- Control knob for a laboratory hotplate with stirrer. Students set speed or heat with it and read its position at a glance.
- It goes on a potentiometer shaft. Heights are from the panel's face: tip at 16 mm; 6 mm diameter with 18 fine teeth from 8 mm to the tip, split by a 1 mm slit; a 5 mm neck from 5 to 8 mm.
- Round the shaft stand an M7 bush, 4 mm high, and its nut, 10 mm across flats and 2 mm high. Both should be hidden.
- A printed film, 0.25 mm thick, has a 14 mm hole round the nut. The knob must not rub on it. The film's side edge is 20 mm from the shaft's axis; stay inside it.
- Travel is 300 degrees. The switch click takes 45 N mm, the rest 10 N mm, and users push to 100 N mm at the stops.
- The panel stays below 70 °C and is wiped with 70% ethanol.
- 40,000 a year.

The knob has to grip a toothed shaft, hide a nut and show an angle. At 40,000 a year I mould it in ABS, in a plain two-plate mould.

The bore tapers from 5.9 mm where the teeth begin to 5.75 mm at its end, so the 6 mm teeth bite in and the split shaft closes a little. The bore's end rests on the shaft's tip, which holds the rim 1 mm off the panel and clear of the film.

A solid knob would sink as it cools, so I core a ring round the shaft's boss. That leaves an outer wall of 2.3 to 2.9 mm above the skirt and a 2 mm roof. The boss stops 5 mm above the panel, 1 mm over the bush, and the hollow below it takes the nut. A 23.5 mm skirt covers the film's hole.

The grip is 21 mm across with eight shallow flutes: the click needs 45 / 10.5 = 4.3 N at the rim. A V-groove 0.5 mm deep over the top and down the side is the pointer; it can't wipe off. Ethanol on the strained boss is to be tested.

The model, in build123d:

```python
"""Knob. z = 0 is its rim, 1 mm above the panel's face; POT_TIP is measured from that face."""

from build123d import *

KNOB_D = 21
KNOB_H = 17
KNOB_SKIRT = (23.5, 3.5)
KNOB_GAP = 1
KNOB_FLUTES = 8
POT_TIP = 16
KNOB_BORE = 5.75  # the teeth bite into it
UP = (Align.CENTER, Align.CENTER, Align.MIN)

skirt_d, skirt_h = KNOB_SKIRT
ceiling = POT_TIP - KNOB_GAP
with BuildPart() as knob:
    with BuildSketch(Plane.XY.offset(skirt_h)):
        Circle(KNOB_D / 2)
        with PolarLocations(KNOB_D / 2 + 5.4, KNOB_FLUTES, 180 / KNOB_FLUTES):
            Circle(6, mode=Mode.SUBTRACT)
    with BuildSketch(Plane.XY.offset(KNOB_H)):
        Circle(KNOB_D / 2 - 0.6)
        with PolarLocations(KNOB_D / 2 + 4.8, KNOB_FLUTES, 180 / KNOB_FLUTES):
            Circle(6, mode=Mode.SUBTRACT)
    loft(ruled=True)
    Cone(skirt_d / 2, skirt_d / 2 - 0.2, skirt_h, align=UP)
    fillet(knob.edges().filter_by(GeomType.CIRCLE).filter_by(lambda e: e.radius > KNOB_D / 2 + 0.5).sort_by(Axis.Z)[-1], 1)
    with BuildSketch(Plane.XZ) as hollow:  # cored round the shaft's boss, and over the nut
        Polygon((0, 0), (9, 0), (8.8, 1.5), (7.6, 3), (7.1, ceiling), (4.4, ceiling), (4.2, 4), (0, 4), align=None)
        fillet(hollow.vertices().group_by(Axis.Y)[-1], 0.6)
    revolve(mode=Mode.SUBTRACT)
    Cone(KNOB_BORE / 2 + 0.14, KNOB_BORE / 2, ceiling, align=UP, mode=Mode.SUBTRACT)
    r = KNOB_D / 2
    with Locations((0, -r + 2, KNOB_H)):  # the pointer, engraved over the top and down the side
        Box(0.7, 8, 0.7, rotation=(0, 45, 0), mode=Mode.SUBTRACT)
    with Locations(Pos(0, -r, skirt_h) * Rot(-2.5, 0, 0) * Rot(0, 0, 45)):
        Box(0.7, 0.7, KNOB_H, align=UP, mode=Mode.SUBTRACT)

result = knob.part
```
